A sprung fork holds one driven rear wheel of an indoor robot, with its motor; six are needed a year. Measured along, up and out from the axle's centre at the fork's inner face, in mm: the 105 wheel fills 32 to 57 out on an axle of 16 diameter at the inner side and 12 at the outer; the motor sits on the inner face at 42.8 along, 39.9 up, with a 25 boss and four M4 on a 32 circle, screwed from the wheel's side; a 12 idler pin is pressed in at 16.0 along, 36.4 up; a gear case inside takes M3-size screws at (45, 14), (68, 42), (-16, 32) and (-6, 52); and two 12 guide pins stand on top, 70.5 up, 55 each way along and 42 out. The wheel carries up to 210 N and 10 N m, and nothing may stand further out than 75.

Axle, motor and idler must stay parallel and at the right centres, so I make the fork in one piece. It is milled from a block of 6061-T6, and both axle seats are reamed in one set-up before the wheel's slot is cut.

Two 8 mm cheeks hang from an 8 mm bridge. The fork is 68 mm wide, which leaves a 52 mm slot for wheel and gears: 3 mm from tyre to outer cheek and 10 mm from tyre to bridge. The guide pins stand only 2.5 mm from the wheel's middle plane, so the wheel load hardly twists the fork.

The cheeks taper from 166 mm at the top to a 20 mm radius round the axle, which keeps them 32 mm off the floor. A 36 mm eye in the outer cheek, in line with the motor, lets a key reach the motor's screws. The 16 mm seat in the inner cheek and the 12 mm one outside let the stepped axle go in from the inner side.

The model, in OpenSCAD:

```openscad
// Fork. Origin on the axle, in the inner cheek's outer face.

$fn = 96;

CLEAR_3 = 3.4;
CLEAR_4 = 4.5;
LEAD = 0.5;  // lead-in chamfer
WHEEL_D = 105;
AXLE_Z = WHEEL_D / 2;
AXLE_D = 12;
AXLE_SHOULDER_D = 16;
FORK_Y = 121;
FORK_W = 68;
FORK_L = 166;
FORK_T = 8;
FORK_Z = 123;
FORK_EDGE = 35;
FORK_NOSE_R = 20;
FORK_EYE_D = 36;
MODULE = 1.5;
PINION_TEETH = 17;
IDLER_TEETH = 19;
GEAR_TEETH = 34;
MOTOR_R = 58.5;  // from the axle
MOTOR_ANGLE = 43;
MOTOR_DX = MOTOR_R * cos(MOTOR_ANGLE);
MOTOR_DZ = MOTOR_R * sin(MOTOR_ANGLE);
PINION_CENTRES = MODULE * (PINION_TEETH + IDLER_TEETH) / 2;
GEAR_CENTRES = MODULE * (IDLER_TEETH + GEAR_TEETH) / 2;
IDLER_ANGLE = MOTOR_ANGLE + acos((pow(MOTOR_R, 2) + pow(GEAR_CENTRES, 2) - pow(PINION_CENTRES, 2)) / (2 * MOTOR_R * GEAR_CENTRES));
IDLER_DX = GEAR_CENTRES * cos(IDLER_ANGLE);
IDLER_DZ = GEAR_CENTRES * sin(IDLER_ANGLE);
IDLER_SEAT_D = 12;
CASE_SCREWS = [[45, 14], [68, 42], [-16, 32], [-6, 52]];  // x, z from the axle
MOTOR_BOSS_D = 25;
MOTOR_PCD = 32;
GUIDE_X = 55;
GUIDE_Y = 163;
GUIDE_D = 12;
SIDES = [-1, 1];  // each way along

top = FORK_Z - AXLE_Z;
edge = top - FORK_EDGE;
eps = 0.01;

// A hole down from the origin, with its lead-in.
module hole(d, depth, lead = 0) {
    translate([0, 0, -depth - eps])
        cylinder(d = d, h = depth + 2 * eps);
    if (lead > 0)
        translate([0, 0, -lead])
            cylinder(r1 = d / 2, r2 = d / 2 + lead + eps, h = lead + eps);
}

// Places on the outer faces of the two cheeks, z pointing out of the fork.
module on_inner_cheek(x, z) {
    translate([x, 0, z]) rotate([90, 0, 0]) children();
}

module on_outer_cheek(x, z) {
    translate([x, FORK_W, z]) rotate([-90, 0, 0]) children();
}

module ring(pcd, count, start = 45) {
    for (k = [0 : count - 1])
        rotate([0, 0, start + 360 * k / count])
            translate([pcd / 2, 0, 0])
                children();
}

module profile() {
    hull() {
        circle(r = FORK_NOSE_R);
        translate([-FORK_L / 2, edge])
            square([FORK_L, FORK_EDGE]);
    }
}

module fork() {
    difference() {
        translate([0, FORK_W, 0])
            rotate([90, 0, 0])
                linear_extrude(height = FORK_W)
                    profile();

        // the gap between the cheeks
        translate([-FORK_L, FORK_T, -FORK_NOSE_R - 1])
            cube([2 * FORK_L, FORK_W - 2 * FORK_T, top - FORK_T + FORK_NOSE_R + 1]);

        on_inner_cheek(0, 0)
            hole(AXLE_SHOULDER_D, FORK_T, LEAD);
        on_outer_cheek(0, 0)
            hole(AXLE_D, FORK_T);
        on_outer_cheek(MOTOR_DX, MOTOR_DZ)
            hole(FORK_EYE_D, FORK_T, LEAD);  // the motor's screws are driven through it
        on_inner_cheek(MOTOR_DX, MOTOR_DZ) {
            hole(MOTOR_BOSS_D + 0.1, FORK_T, 0.3);
            ring(MOTOR_PCD, 4)
                hole(CLEAR_4, FORK_T);
        }
        on_inner_cheek(IDLER_DX, IDLER_DZ)
            hole(IDLER_SEAT_D, FORK_T, LEAD);
        for (p = CASE_SCREWS)
            on_inner_cheek(p[0], p[1])
                hole(CLEAR_3, FORK_T);
        for (a = SIDES)
            translate([a * GUIDE_X, GUIDE_Y - FORK_Y, top])
                hole(GUIDE_D, FORK_T, LEAD);
    }
}

fork();
```
